On a gripper for car-body panels, a power clamp presses the sheet against a fixed face. This part is that face and hangs from a frame rail.

Datum: the rail's centre line, x towards the gripper's middle, z up.

- The rail is a 50 mm square tube with a 4 mm wall. A 9 mm hole for an M8 screw crosses it level, at mid-height.
- The face runs from (0, −83) to (26, −101) and looks down and away from the gripper's middle. The clamp's jaw, 20 mm wide, closes parallel to it across a 1 mm sheet.
- The jaw presses with up to 1,100 N.
- The jaw is screwed to a holder, a plate whose near face lies in the plane of the jaw's side. With the clamp shut, the holder's corner reaches (−33, −8), beside the rail. The rail's hole is at the middle of the jaw's width.
- The part must go on from below after the frame is welded.
- Quantity: 1,500 a year.

A fork that straddles the rail locates itself and needs one screw. The slot is 51 mm wide, so it slides up over the tube from below. EN 10219 allows a 50 mm tube to be 0.5 mm wider or narrower, and a slot of 50.4 mm would not pass over the widest. Slotted shims, equally thick on both sides, fill the play of 0.5 to 1.5 mm between legs and tube. The slot's floor bears on the rail's underside, which takes the upward part of the clamp's push directly.

One leg has a clearance hole and the other an M8 thread through its 15.5 mm, about two diameters. The screw passes shims and tube, and draws the legs against them.

The blade is 20 mm thick, the same as the jaw. With the screw's holes in the middle of that thickness, the sheet would be backed over the jaw's full width, but the blade's side would lie in one plane with the holder's face. As the clamp shuts, the holder's corner sweeps 8 mm over the outer leg: with no gap it would rub, or strike the leg's edge and keep the jaw off the sheet. So the holes are 8 mm from that side, not 10. This gives a gap of 2 mm, and leaves 4 mm beside the thread and 18 mm of the jaw's width backed. Below the rail the blade is about 50 mm wide, and the clamp's force bends it by only a few MPa.

The whole outline, sloping face included, is laser-cut from S235 plate. Only the screw's holes are drilled, from the edge.

CAD program (CadQuery, mm):

```python
"""Cross anvil, drawn flat: x is the brief's x, and y is its z. The rail's centre line is at (-135, -165). The jaw's holder passes the face at z = 20."""

import cadquery as cq

CLEAR = {8: 9}
TUBE = 50
FRAME_Z = -165
REAR_RAIL = -135
CROSS_BEAM_Y = (310, -380, -615, -800)
BLOCK_T = 20
SCREW_Z = 12  # 8 from the side that the jaw's holder passes, which leaves a gap of 2
CLAMP_HALF = 25
CLAMP_SHUT = -146
CROSS_JAW_FACE = [(128, -130), (128, -162)]  # the cross clamp lies on its side, so its jaw shuts with its inner edge
CROSS_CLAMP = (
    cq.Location((-172, CROSS_BEAM_Y[1] + BLOCK_T + CLAMP_HALF, -70))
    * cq.Location((0, 0, 0), (0, 1, 0), 90)
    * cq.Location((0, 0, 0), (0, 0, 1), 180)
)


def carried(place, points):
    places = [(place * cq.Location((u, 0, v))).toTuple()[0] for u, v in points]
    return [(x, z) for x, y, z in places]


def anvil(place, face):
    """The face that a clamp shuts on, a panel's thickness from its jaw."""
    (a, b), (c, d) = face
    gap = cq.Vector(d - b, 0, a - c).normalized()
    return carried(place * cq.Location((0, 0, 0), (0, 1, 0), -CLAMP_SHUT) * cq.Location(gap), face)


def rail_block(below, x=0):
    """A blade that straddles a rail from below, with a screw through both; below runs from its rear to its front."""
    inner, outer, top, floor = TUBE / 2 + 0.5, TUBE / 2 + 16, FRAME_Z + 20, FRAME_Z - TUBE / 2  # the tube may be 0.5 too wide; shims fill the play
    blade = (
        cq.Workplane("XY")
        .polyline([(x + outer, top), (x - outer, top), *below])
        .close()
        .extrude(BLOCK_T)
        .edges("|Z")
        .fillet(3)
    )
    fork = (
        cq.Workplane("XY", origin=(x, floor, 0))
        .box(2 * inner, top - floor, BLOCK_T, centered=(True, False, False))
        .edges("|Z and <Y")
        .fillet(3)
    )
    clearance = (
        cq.Workplane("YZ", origin=(x - outer, FRAME_Z, SCREW_Z))
        .circle(CLEAR[8] / 2)
        .extrude(outer - inner)
    )
    thread = cq.Workplane("YZ", origin=(x + inner, FRAME_Z, SCREW_Z)).circle(8 / 2).extrude(16)
    return blade.cut(fork).cut(clearance).cut(thread)


CROSS_ANVIL = rail_block([(-176, -206), (-148, -216), *anvil(CROSS_CLAMP, CROSS_JAW_FACE), (-94, -240)], x=REAR_RAIL)

result = CROSS_ANVIL
```
